A line builder slides a 17 mm hexagonal shaft, tolerance h11, through the drive heads of a conveyor. Please design the hollow piece that takes its torque and passes it to the belt pulley.

Take the pulley's middle as zero. The pulley is 27 mm wide with a plain 30 mm bore. On each side sits a ball bearing with a 25 mm bore, 12 mm wide, its inner face 16.5 mm from zero. A motor's spigot may come as close as 30.4 mm from zero on either side, and the piece must stay clear of it.

The worst torque is 9.5 N·m, when one hub has to take the whole load of a belt pair. Belt tension adds about 590 N across the axis. It turns at up to 113 rpm in a dry hall. The shaft is put in on site, by hand and partly blind. Yearly need: 3,000.

The shaft leaves little room: a hexagon 17.2 mm across flats is 19.9 mm over its corners, inside a 25 mm journal. That leaves 2.6 mm of wall, and 2.3 mm at the grinding reliefs. There, taken as a round tube, the shear is 9,500 / 1,600 = 6 MPa, so C45 needs no hardening for strength.

The hub is turned from bar, broached, then ground on both journals and the pulley seat in one holding, which keeps them concentric.

The 0.2 to 0.3 mm of play lets the shaft slide in. A cone opens each mouth to 20 mm, so the shaft finds the hexagon.

The pulley's seat is 30.05 mm, a 0.05 mm press fit without a key; a keyway would cut into the thin wall. A 31.6 mm collar stops the pulley in its middle position. Shoulders 33 mm apart locate the bearings. At 59 mm long, the hub ends 0.9 mm short of the spigot.

CAD program (CadQuery, mm):

```python
"""Drive hub. Two journals, and between them the pulley's seat and its collar; along Z."""

import math

import cadquery as cq

PULLEY_W = 27
HUB_D = 25.01
HUB_L = 59
HUB_HEX = 17.2
HUB_MOUTH = 20
HUB_SEAT = 30.05
COLLAR_D = 31.6
HUB_EDGE = 0.6
RELIEF_D, RELIEF_W = 24.4, 1.5  # run-out for the grinding wheel
SEAT_Y = 16.5                   # inner face of a hub bearing
SHOULDER_L = 2 * SEAT_Y         # of the hub
SIDES = (1, -1)

journal, end, shoulder, seat = HUB_D / 2, HUB_L / 2, SHOULDER_L / 2, HUB_SEAT / 2
stub = [(0, end), (journal - HUB_EDGE, end), (journal, end - HUB_EDGE), (journal, shoulder + RELIEF_W), (RELIEF_D / 2, shoulder + RELIEF_W), (RELIEF_D / 2, shoulder)]
middle = [(seat - HUB_EDGE, shoulder), (seat, shoulder - HUB_EDGE), (seat, -PULLEY_W / 2), (COLLAR_D / 2, -PULLEY_W / 2), (COLLAR_D / 2, -shoulder)]
piece = (
    cq.Workplane("XZ")
    .polyline([*stub, *middle, *((r, -z) for r, z in reversed(stub))])
    .close()
    .revolve(360, (0, 0, 0), (0, 1, 0))
)
piece = piece.cut(cq.Workplane("XY").polygon(6, HUB_HEX / math.cos(math.pi / 6)).extrude(HUB_L, both=True))
for side in SIDES:
    mouth = cq.Solid.makeCone(HUB_MOUTH / 2, HUB_MOUTH / 2 - 2, 2, pnt=cq.Vector(0, 0, side * end), dir=cq.Vector(0, 0, -side))
    piece = piece.cut(cq.Workplane(obj=mouth))

result = piece
```
